Holds the worm drive that slides a glider's battery along a ball screw. Datum: x = 0 on the carriage plate, aft positive; y = z = 0 on the screw's axis.
- Plate: four M3 clearance holes at y = ±18, z = -2 and +7.
- Ball screw: 8 mm journal, shoulder at x = 34; the worm wheel, 22 across, ends at x = 24. Two 8 × 16 × 5 bearings fit between and take 420 N of thrust either way.
- Worm: along y at x = 12, z = -16; 14 across. An 8 × 16 × 5 bearing lies at y = -22 to -17. An M4 × 6 button screw at x = 23.5, z = -16 keeps it in with its flange, 9.4 across.
- Gearmotor: face at y = +17, 16 in diameter, 9 mm pilot, two M2 screws 13 apart vertically.
- The battery passes below, its top at z = -27.5; a cable trough starts at y = 26.
- All of it rolls about an axis at z = -89, inside a guard at radius 107.
- Dry air; 30 a year.

The gears mesh well only if both axes keep their 16 mm distance, so all seats are bored in one block of 6061-T6.

The block is 34 × 44 × 39 mm. A 28 mm gap, open to the front, top and bottom, leaves two 8 mm cheeks and a 12 mm back wall. The wheel goes in from the front, and the worm enters through its bearing's hole in the port cheek, which at 14.5 mm just passes its thread.

The back wall has a 15.99 mm seat, 10 deep, for the bearing pair. A 2 mm shoulder takes the thrust one way, and two M3 threads hold a retaining plate for the other.

The starboard cheek is pocketed to 3 mm for the motor, with a reamed 9 mm pilot. Four M3 threads in the cheeks' front ends meet the carriage plate.

The bottom, at z = -26, clears the battery by 1.5 mm. The top corners stay within radius 105 of the roll axis.

CAD program (build123d, mm):

```python
"""Pitch drive housing, drawn in the glider's frame: x runs aft from the nose tip, y to starboard, z up from the roll axis.
The brief's datum lies at x = 766, y = 0, z = 89."""

import math
from typing import NamedTuple
from build123d import *

AFT = (1, 0, 0)
FORE = (-1, 0, 0)
UP = (0, 0, 1)
STARBOARD = (0, 1, 0)
PORT = (0, -1, 0)
PITCHES = {2: 0.4, 2.5: 0.45, 3: 0.5, 4: 0.7, 5: 0.8, 6: 1, 8: 1.25}  # ISO coarse threads
CLEARANCE = {2: 2.4, 2.5: 2.9, 3: 3.4, 4: 4.5, 5: 5.5, 6: 6.6}  # ISO 273, medium
SINK = 2.24  # ISO 10642 head over thread diameter


def tan(angle):
    return math.tan(math.radians(angle))


def both_sides(*places):
    return [(side * y, z) for y, z in places for side in (1, -1)]


def moved(point, way, distance):
    return tuple(p + w * distance for p, w in zip(point, way))


def against(way):
    return tuple(-w for w in way)


def facing(point, way):
    """A place whose -z points along way: that of a screw, or of the hole that takes it."""
    across = Vector(way).cross(Vector(UP if abs(way[0]) > 0.99 else AFT))
    return Plane(point, x_dir=across, z_dir=against(way)).location


class Drilling(NamedTuple):
    """A hole from its mouth along way. pitch: it is tapped; run_out: plain core hole under a blind thread; coned: it ends in the drill's point."""
    at: tuple
    way: tuple
    d: float
    depth: float
    sink: float = 0
    pitch: float = 0
    run_out: float = 0
    blind: bool = False
    reamed: bool = False
    coned: bool = False
    sink_angle: float = 90

    def from_behind(self):
        return self._replace(at=moved(self.at, self.way, self.depth), way=against(self.way))


def clear(at, way, screw, depth, sunk=False):
    return Drilling(at, way, CLEARANCE[screw], depth, SINK * screw if sunk else 0)


def tapped(at, way, screw, depth, blind=True, pitch=0):
    pitch = pitch or PITCHES[screw]
    return Drilling(at, way, screw, depth, 0, pitch, 2 * pitch if blind else 0, blind)


def under(holes, screw, depth, blind=True, gap=0):
    """The threads that lie in line behind clearance holes."""
    return [tapped(moved(h.at, h.way, h.depth + gap), h.way, screw, depth, blind) for h in holes]


def drills(holes, proud=0.6):
    """The solids that a list of holes takes out of a piece."""
    tools = []
    for h in holes:
        r, core, flare = h.d / 2, (h.d - h.pitch) / 2, round(tan(h.sink_angle / 2), 9)
        mouth = [(h.sink / 2 + proud * flare, proud), (r, (r - h.sink / 2) / flare)] if h.sink else [(r, proud)]
        end = h.depth + (0 if h.blind else 0.8)
        foot = [(r, -end), (core, -end), (core, -end - h.run_out), (0, -end - h.run_out - h.coned * core * tan(31))] if h.run_out else [(r, -end), (0, -end - h.coned * r * tan(31))]
        section = Face(Wire.make_polygon([(u, 0, v) for u, v in [(0, proud), *mouth, *foot]]))
        tools.append(Solid.revolve(section, 360, Axis.Z).moved(facing(h.at, h.way)))
    return tools


def rounded(corners, plane=Plane.XY):
    """A polygon of corners (u, v, radius)."""
    with BuildSketch(plane) as sketch:
        with BuildLine():
            Polyline(*[c[:2] for c in corners], close=True)
        make_face()
        for u, v, radius in corners:
            if radius:
                fillet(sketch.vertices().sort_by_distance((u, v, 0))[0], radius)
    return sketch.sketch


FORE_JOINT = 773
SPIGOT = 25
FRONT_BULKHEAD, BULKHEAD = FORE_JOINT - SPIGOT - 10, 10
SCREW_BEARING = (8, 16, 5)
HOUSED = 0.01
KEEPER_LENGTH = 6
KEEPER_OFFSET = 3.5
AXLE_COLLAR = 10
PLATE = 8
FRONT_PLATE = FRONT_BULKHEAD + BULKHEAD + AXLE_COLLAR
SCREW_Z = 89
MODULE = 1
MOTOR_D = 16
MOTOR_PILOT = 9
MOTOR_CIRCLE = 6.5
MOTOR_WALL = 3
WHEEL_TEETH = 20
WORM_D = 12
HOUSING_FRONT = FRONT_PLATE + PLATE
HOUSING_LENGTH, HOUSING_WALL, HOUSING_HALF, CHEEK, HOUSING_FOOT, HOUSING_TOP = 34, 12, 22, 8, 63, 102
HOUSING_BACK = HOUSING_FRONT + HOUSING_LENGTH
WORM_X, WORM_Z = HOUSING_FRONT + 12, SCREW_Z - (WORM_D + MODULE * WHEEL_TEETH) / 2
WORM_MOTOR_Y = HOUSING_HALF - CHEEK + MOTOR_WALL
RETAINER, RETAINER_HOLE = 2, 13.5


def at_x(x, places):
    return [(x, y, z) for y, z in places]


def bore_at(point, way, d, depth, blind=False):
    return Drilling(point, way, d, depth, blind=blind)


def motor_holes(face, way):
    """The two screws of a gearmotor whose shaft leaves its face along way."""
    return [clear(moved(moved(face, way, MOTOR_WALL), UP, s), against(way), 2, MOTOR_WALL) for s in (MOTOR_CIRCLE, -MOTOR_CIRCLE)]


HOUSING_HOLES = [clear(p, AFT, 3, PLATE) for p in at_x(FRONT_PLATE, both_sides((HOUSING_HALF - CHEEK / 2, 87), (HOUSING_HALF - CHEEK / 2, 96)))]
RETAINER_HOLES = [clear(p, FORE, 3, RETAINER) for p in at_x(HOUSING_BACK + RETAINER, both_sides((14, SCREW_Z)))]
WORM_MOTOR_HOLES = motor_holes((WORM_X, WORM_MOTOR_Y, WORM_Z), PORT)


def housing_gap():
    """The room between the cheeks, seen from above."""
    half, back = HOUSING_HALF - CHEEK, HOUSING_BACK - HOUSING_WALL
    return rounded([(HOUSING_FRONT - 12, -half, 0), (back, -half, 5.5), (back, half, 5.5), (HOUSING_FRONT - 12, half, 0)], Plane.XY.offset(HOUSING_FOOT))


HOUSING_SEATS = [bore_at((HOUSING_BACK, 0, SCREW_Z), FORE, SCREW_BEARING[1] - HOUSED, 2 * SCREW_BEARING[2], True), bore_at((HOUSING_BACK, 0, SCREW_Z), FORE, RETAINER_HOLE, HOUSING_WALL)]
WORM_SEAT = [bore_at((WORM_X, -HOUSING_HALF, WORM_Z), STARBOARD, SCREW_BEARING[1] - HOUSED, SCREW_BEARING[2], True), bore_at((WORM_X, -HOUSING_HALF, WORM_Z), STARBOARD, WORM_D + 2.5, CHEEK)]
WORM_KEEPER = [tapped((WORM_X + SCREW_BEARING[1] / 2 + KEEPER_OFFSET, -HOUSING_HALF, WORM_Z), STARBOARD, 4, KEEPER_LENGTH + 1.2)]
WORM_MOTOR_POCKET = [bore_at((WORM_X, HOUSING_HALF, WORM_Z), PORT, MOTOR_D + 0.5, CHEEK - MOTOR_WALL, True)]
WORM_MOTOR_PILOT = [Drilling((WORM_X, WORM_MOTOR_Y, WORM_Z), PORT, MOTOR_PILOT, MOTOR_WALL, reamed=True)]
HOUSING_THREADS = under(HOUSING_HOLES, 3, 9) + under(RETAINER_HOLES, 3, 7)

with BuildPart() as housing:
    with Locations((HOUSING_FRONT, 0, HOUSING_FOOT)):
        Box(HOUSING_LENGTH, 2 * HOUSING_HALF, HOUSING_TOP - HOUSING_FOOT, align=(Align.MIN, Align.CENTER, Align.MIN))
    extrude(housing_gap(), HOUSING_TOP - HOUSING_FOOT, dir=UP, mode=Mode.SUBTRACT)
    for holes in (HOUSING_SEATS[:1], HOUSING_SEATS[1:], WORM_SEAT[:1], WORM_SEAT[1:], WORM_MOTOR_POCKET, WORM_MOTOR_PILOT, WORM_MOTOR_HOLES, HOUSING_THREADS + WORM_KEEPER):
        add(drills(holes), mode=Mode.SUBTRACT)

result = housing.part
```
